This part lets the robot's thumb swing 90 degrees across the palm. It stands on the swing axis between a small servo below and the palm frame above, and carries the metal clevis that the thumb bends on. One shape should serve both hands; 100 a year.

Heights are along the swing axis, from the level of the thumb's bending axis.
- Servo: top face at −14, with a 6 mm square driver reaching up to −10.2, its corners on the hand's main directions.
- Palm frame: underside at +26, with a fixed 3 mm pin hanging down to +18.
- Clevis: its shoulder stands 8 mm to one side of the swing axis. From there a tang 6 thick and 13 high runs 13 mm inward, past the axis.
- The palm's stem passes 11 mm from the axis, and widens to 6 mm from it over the top 4.5 mm.

The servo gives 0.9 N·m at its peak. Gripping adds a tilting moment of 1.5 N·m.

The piece needs a blind square socket, a deep slot for the tang and a round neck in one small body. Powder printing in PA12 makes all of these at once, and the forces are small enough for it.

The barrel is 21 mm across, 0.5 mm clear of the palm's stem. Above +13 it narrows to a 9 mm neck, because the stem widens there. The ends stop 0.3 mm short of servo and palm. At the top a 3.3 mm hole turns on the fixed pin. At the bottom a 6.1 mm square socket takes the driver over 3.5 mm. Its play of 0.05 mm on each side is finer than printing holds: if it comes out 0.2 mm wider, the driver rocks about 3 degrees either way, and no filing cures that. The socket must be drawn at 5.8 mm, so that it prints tight, and its walls filed until the driver slides in. At 0.9 N·m its corners see about 3 × 900 / (36 × 3.5) = 21 MPa.

The gripping moment goes into pin and driver, some 34 mm apart, as about 44 N each. The clevis's tang is bonded into a slot with 0.15 mm of play on each side, and stops on the slot's end. Its shoulder then stands 0.15 mm off a flat cut into the barrel, and glue fills the gap.

CAD program (FreeCAD, mm):

```python
"""Thumb knuckle. Turns on the swing servo's square, and carries the clevis."""

import FreeCAD as App
import Part
from FreeCAD import Vector

HAND_Z = -45  # top of the palm frame, which is 8 thick here; this, THUMB_Z and THUMB_SERVO_Z count from the wrist's axis
THUMB_Z = -79
THUMB_REACH = 23
THUMB_SERVO_Z = -93
LUG_HALF = 6.5
LUG_END = 28
LUG_WEB = (12, 15)
LUG_TANG = 6
SOCKET_PLAY = 0.3  # round what is bonded into a printed socket


def rod(d, z0, z1):
    return Part.makeCylinder(d / 2, z1 - z0, Vector(0, 0, z0))


low, high, play = THUMB_SERVO_Z - THUMB_Z, HAND_Z - 8.3 - THUMB_Z, SOCKET_PLAY / 2

web_end = LUG_WEB[1] + play - THUMB_REACH
tang_half = LUG_TANG / 2 + play
half = LUG_HALF + play
web = Part.makeBox(LUG_WEB[1] + play, 2 * LUG_WEB[0], 2 * half, Vector(-THUMB_REACH, -LUG_WEB[0], -half))
tang = Part.makeBox(LUG_END, 2 * tang_half, 2 * half, Vector(-THUMB_REACH, -tang_half, -half))
socket = web.fuse(tang).removeSplitter()
corners = [
    e for e in socket.Edges
    if abs(e.CenterOfMass.x - web_end) < 1e-4
    and abs(abs(e.CenterOfMass.y) - tang_half) < 1e-4
    and e.BoundBox.ZLength > half
]
socket = socket.makeFillet(2.1, corners)

knuckle = rod(21, low + 0.3, 13)
knuckle = knuckle.makeFillet(4, [e for e in knuckle.Edges if isinstance(e.Curve, Part.Circle)])
knuckle = knuckle.fuse(rod(9, 13, high)).removeSplitter()
knuckle = knuckle.cut(socket)
square = Part.makeBox(6.1, 6.1, 4.1, Vector(-6.1 / 2, -6.1 / 2, low))
knuckle = knuckle.cut(square.rotated(Vector(0, 0, 0), Vector(0, 0, 1), 45))
knuckle = knuckle.cut(rod(3.3, high - 9, high))

result = knuckle.removeSplitter()
Part.show(result)
```
